- The floor of an oil diffusion pump's boiler: it holds the oil, passes heat into it and keeps the air out.
- Datum: the inner floor, and the pump's axis.
- The pump's wall is a stainless tube, 139.7 mm outside and 2 mm thick, welded on; its end lies 2 mm below the datum.
- Above, an M6 rod on the axis ties the jets down. Its end is 3 mm above the datum.
- Below, a heating plate of 120 mm with a 17 mm bore, 18 mm thick, lies flat against the base. An M8 × 16 screw on the axis presses it on from beneath, through a cover 0.9 mm thick.
- 850 W pass through; the heater reaches 250 °C.
- Outside air against vacuum inside, without a leak.
- 100 a year.

Two threads on one axis must not meet, or the boiler leaks. So I put each in a boss of its own, 16 mm across and 12 mm high, one on each face. The M6 hole ends level with the floor and the M8 hole 6.5 mm below it, which leaves 6.5 mm of solid metal between them.

The lower boss fits the heater's 17 mm bore and is 6 mm shorter than the heater, so the screw presses on the heater and not on the boss.

The disc is 8 mm thick. Air pressure stresses it by less than 10 MPa, and bends it by less than 0.02 mm. The cost is a temperature fall of about 850 × 0.008 / (16.5 × 0.0111) = 37 K, which the heater can afford.

But that fall also bows the disc, whose hot face grows more than its cool one. It touches the heater at the middle and stands off by about 17 × 10⁻⁶ × 37 × 60² / (2 × 8) = 0.14 mm at the heater's rim. At the same heat flow, air in that gap would cost 850 × 0.00014 / (0.04 × 0.0111) = 270 K, which the heater can't afford. So the heater must be bedded in heat-conducting paste that stands 300 °C; at 1 W/(m K) the gap then costs 11 K at most.

A step of 135.5 mm enters the tube and centres it for the weld. Stainless 304 welds to the tube and stands the hot oil. Everything is round, so it is turned from a slug.

CAD program (FreeCAD, mm):

```python
"""Boiler base."""

import FreeCAD as App
import Part
from FreeCAD import Vector

Z = Vector(0, 0, 1)
PITCH = {2: 0.4, 3: 0.5, 4: 0.7, 5: 0.8, 6: 1, 8: 1.25, 10: 1.5}
BODY_D = 139.7
BODY_WALL = 2
BOILER_T = 8


def tapped(d, depth, spot, way=Z):
    """Blind threads; the core drill runs two pitches further."""
    core_d = round(d - PITCH[d] + 0.01, 1)
    thread = Part.makeCylinder(d / 2, depth, spot, way)
    core = Part.makeCylinder(core_d / 2, depth + 2 * PITCH[d], spot, way)
    return thread.fuse(core)


def stepped(z0, *steps):
    """A shaft that rises from z0 in steps of (diameter, z at its top)."""
    shafts = []
    for d, top in steps:
        shafts.append(Part.makeCylinder(d / 2, top - z0, Vector(0, 0, z0)))
        z0 = top
    return shafts[0].multiFuse(shafts[1:]).removeSplitter()


piece = stepped(-BOILER_T - 12, (16, -BOILER_T), (BODY_D, -2), (BODY_D - 2 * BODY_WALL - 0.2, 0), (16, 12))
piece = piece.cut(tapped(6, 10, Vector(0, 0, 12), Vector(0, 0, -1)))
piece = piece.cut(tapped(8, 11, Vector(0, 0, -BOILER_T - 12)))

result = piece.removeSplitter()
Part.show(result)
```
